Inside a toy servo, one part holds the motor, potentiometer, gear pin and circuit board together while they are wired, and then in use. Datum: output axis, z 0 at the underside of the part's plate, gears above.

- Case walls: x ±8.65, y -18.65 to 8.65. Posts at (±7, 7) and (±7, -17), 3.5 across, clamp it between z 0 and 1.4; 1.7 mm screws pass there.
- Motor below, at y -14.25: 10 across, flats 8 apart facing ±y, locating boss 4 x 0.6.
- Potentiometer below, at the axis: collar 4 across, up to z 3.1; peg 1 across at y 3.9.
- Gear pin: 1.2 across, 13 long, at y -9, foot at z 0, pushed sideways there with up to 10 N. The case holds its top end from z 11.9. Its gear starts at z 1.6 and has a gate mark at radius 2.4.
- The next gear, on the axis, starts at z 3.3.
- Board: 1.2 thick, upright below, between y -8.9 and -7.7. In use, grooves in the case hold it, and ribs in the case keep motor and potentiometer up in their seats.

Yearly need: 20,000.

Wiring is easiest with everything hanging from one plate in the open, so motor, potentiometer and pin each get a light press fit in a single ABS moulding, and the board a slot and two dots of glue. The plate is 1.4 thick to suit the clamp. Its corners are notched round the screws and caught by the posts.

Under the plate, a saddle 3 mm deep wraps the motor's can. It reaches 0.5 past the can's middle and is 0.04 tight, so it holds the motor and its flat stops it turning. The saddle's back and two pairs of jaws form a slot of 1.4 for the 1.2 board, from y -9 to -7.6, in line with the case's grooves and as wide. A slot of 1.16 wouldn't hold every board while its wires are soldered: boards are made to ±10%, so 1.08 to 1.32, which would be from 0.08 loose to 0.16 tight between stiff jaws. In 1.4 they are all loose, by 0.08 to 0.32, and a dot of hot glue at each pair of jaws holds the board for soldering. The dots stay within the jaws' height, clear of the grooves. The board is pressed flat against the saddle's back while they set: a thin one tacked askew would be nearly 3 mm off at its lower edge, and miss the grooves.

The pin's bore is 1.18 and runs through the full 1.5 mm of plate and boss. The potentiometer's collar sits in a 3.92 bore, with a boss up to z 3.2 that also carries the gear above. A 1.1 hole takes its peg.

A groove 0.3 deep round the pin leaves 0.5 mm under the first gear's gate mark.

CAD program (CadQuery, mm):

```python
"""Servo deck. Carries motor, gear pin, potentiometer and board, so that they are wired before they go into the case; the underside of its plate is z = 0."""

import math
import cadquery as cq

PITCH = 20
CELL = PITCH / 2  # half a step of the toy's grid, which the case keeps to
PLAY = 0.05  # each outer face of the case lies this far inside the grid; also the play round the motor's boss
EDGE = 0.3  # lead-in on ribs, and on bores over 2 mm
GRIP = 0.04  # on seats that only locate a part which is trapped as well
RIB = 1.2
CORNER = 1
FIT = 0.1  # each side of a part that only lies in its seat
GATE_ROOM = 0.5
SMALL_D = 1.7
SMALL_CLEAR = 1.85
TIGHT = 0.01
BORE_LEAD = 0.2  # chamfer on bores under 2 mm
GATE_TRACK = 1.2  # width of the groove along which a gear's gate passes
GATE_R = {"first": 2.4, "second": 4, "wheel": 3.5, "hub": 5, "shaft": 3.2, "spindle": 2.2}
SERVO_WALL = 1.3
SERVO_X_SPAN, SERVO_Y_SPAN = (PLAY - CELL, CELL - PLAY), (PLAY - PITCH, CELL - PLAY)
SERVO_SCREWS = [(x, y) for x in (-7, 7) for y in (7, -17)]
SERVO_POST = 3.5
DECK_Z, DECK_TOP = 26, 27.4
FINE, COARSE = 0.3, 0.4  # modules
SERVO_STAGES = [(FINE, 8, 27), (FINE, 10, 50), (COARSE, 10, 35), (COARSE, 10, 35)]  # module, pinion, wheel
SERVO_PIN_Y = -FINE * sum(SERVO_STAGES[1][1:]) / 2
SERVO_MOTOR_Y = SERVO_PIN_Y - FINE * sum(SERVO_STAGES[0][1:]) / 2
SERVO_GEARS = [(27.6, 1.4, 3.5), (29.3, 1.6, 4.7), (31.2, 2.6, 6.6)]  # underside, width of the wheel, whole height
SERVO_PIN_D = 1.2
POT_HIGH = 4.5
POT_COLLAR = 4
POT_PEG_Y, POT_PEG_D = 3.9, 1  # keeps its body from turning
M20 = dict(d=10, flats=8, long=15, boss=(4, 0.6), rear=None, shaft=(1, 3), tags=(3.5, 0, 1))  # the pinion is pressed flush with the shaft's end
SERVO_BOARD, SERVO_BOARD_Y = (16.4, 24.5, 1.2), -8.9
SADDLE_DEEP, SADDLE_REACH, JAWS = 3, 0.5, (5.8, 7.8)  # under the deck: the motor's saddle reaches past its middle; x span of the board's jaws


def about(middle, size):
    return middle - size / 2, middle + size / 2


def inside(span, wall):
    return span[0] + wall, span[1] - wall


def pad(x, y, z):
    """A block between the spans x, y and z."""
    low, high = zip(*(sorted(span) for span in (x, y, z)))
    size = [b - a for a, b in zip(low, high)]
    return cq.Workplane("XY", origin=low).box(*size, centered=False)


def guide(x, y):
    """A rib under the deck, with a lead-in round its free end."""
    return pad(x, y, (-SADDLE_DEEP, 0)).faces("<Z").chamfer(EDGE)


def post(d, z, at=(0, 0)):
    return cq.Workplane("XY", origin=(*at, z[0])).circle(d / 2).extrude(z[1] - z[0])


def led_bore(d, z, at=(0, 0), lead=EDGE):
    """The tool for a bore with a lead-in at its mouth z[0]."""
    neck = z[0] + math.copysign(lead, z[1] - z[0])
    return (
        cq.Workplane("XZ")
        .polyline([(0, z[0]), (d / 2 + lead, z[0]), (d / 2, neck), (d / 2, z[1]), (0, z[1])])
        .close()
        .revolve(360, (0, 0, 0), (0, 1, 0))
        .translate((*at, 0))
    )


top, gap = DECK_TOP - DECK_Z, SERVO_WALL + 2 * FIT
motor, pin = (0, SERVO_MOTOR_Y), (0, SERVO_PIN_Y)
pin_boss = SERVO_GEARS[0][0] - FIT - DECK_Z
slot = inside((SERVO_BOARD_Y, SERVO_BOARD_Y + SERVO_BOARD[2]), -FIT)  # in line with the case's grooves; takes boards up to 10% over their thickness

deck = pad(inside(SERVO_X_SPAN, gap), inside(SERVO_Y_SPAN, gap), (0, top)).edges("|Z").fillet(CORNER)
deck = deck.union(post(POT_COLLAR + 2 * RIB, (top, SERVO_GEARS[1][0] - FIT - DECK_Z)))
deck = deck.union(post(3 * SERVO_PIN_D, (top, pin_boss), pin))

# the ring groove along which the gate of the first gear passes
track = (top, SERVO_GEARS[0][0] - GATE_ROOM - DECK_Z)
deck = deck.cut(
    cq.Workplane("XY", origin=(*pin, track[0]))
    .circle(GATE_R["first"] + GATE_TRACK / 2)
    .circle(GATE_R["first"] - GATE_TRACK / 2)
    .extrude(track[1] - track[0])
)
deck = deck.cut(post(M20["boss"][0] + RIB, track, motor))  # opens into the groove, so that no thin web is left

# a saddle grips the motor's can; the board's edge lies behind it, tacked with hot glue between two pairs of jaws, until the case's grooves take it
deck = deck.union(guide(about(0, M20["d"] + 2 * RIB), (SERVO_MOTOR_Y - SADDLE_REACH, slot[0])))
for s in (1, -1):
    for jaw in ((slot[0] - RIB, slot[0]), (slot[1], slot[1] + RIB)):
        deck = deck.union(guide([s * u for u in JAWS], jaw))

# the motor's can is a round with two flats that look along y
can = post(M20["d"] - GRIP, (0, -SADDLE_DEEP), motor).intersect(
    pad(about(0, M20["d"] + 2), about(SERVO_MOTOR_Y, M20["flats"] - GRIP), (-SADDLE_DEEP - 1, 1))
)
deck = deck.cut(can)

deck = deck.cut(led_bore(M20["boss"][0] + PLAY, (0, top), motor))
deck = deck.cut(led_bore(POT_COLLAR - 2 * GRIP, (0, POT_HIGH)))
deck = deck.cut(post(POT_PEG_D + FIT, (0, top), (0, POT_PEG_Y)))
deck = deck.cut(led_bore(SERVO_PIN_D - 2 * TIGHT, (pin_boss, 0), pin, BORE_LEAD))

for screw in SERVO_SCREWS:  # the posts of the case clamp its notched corners
    x, y = [(v - math.copysign(SMALL_CLEAR / 2, v), v + math.copysign(SERVO_POST, v)) for v in screw]
    deck = deck.cut(pad(x, y, (0, top)).edges("|Z").fillet(SMALL_D / 2))

result = deck
```
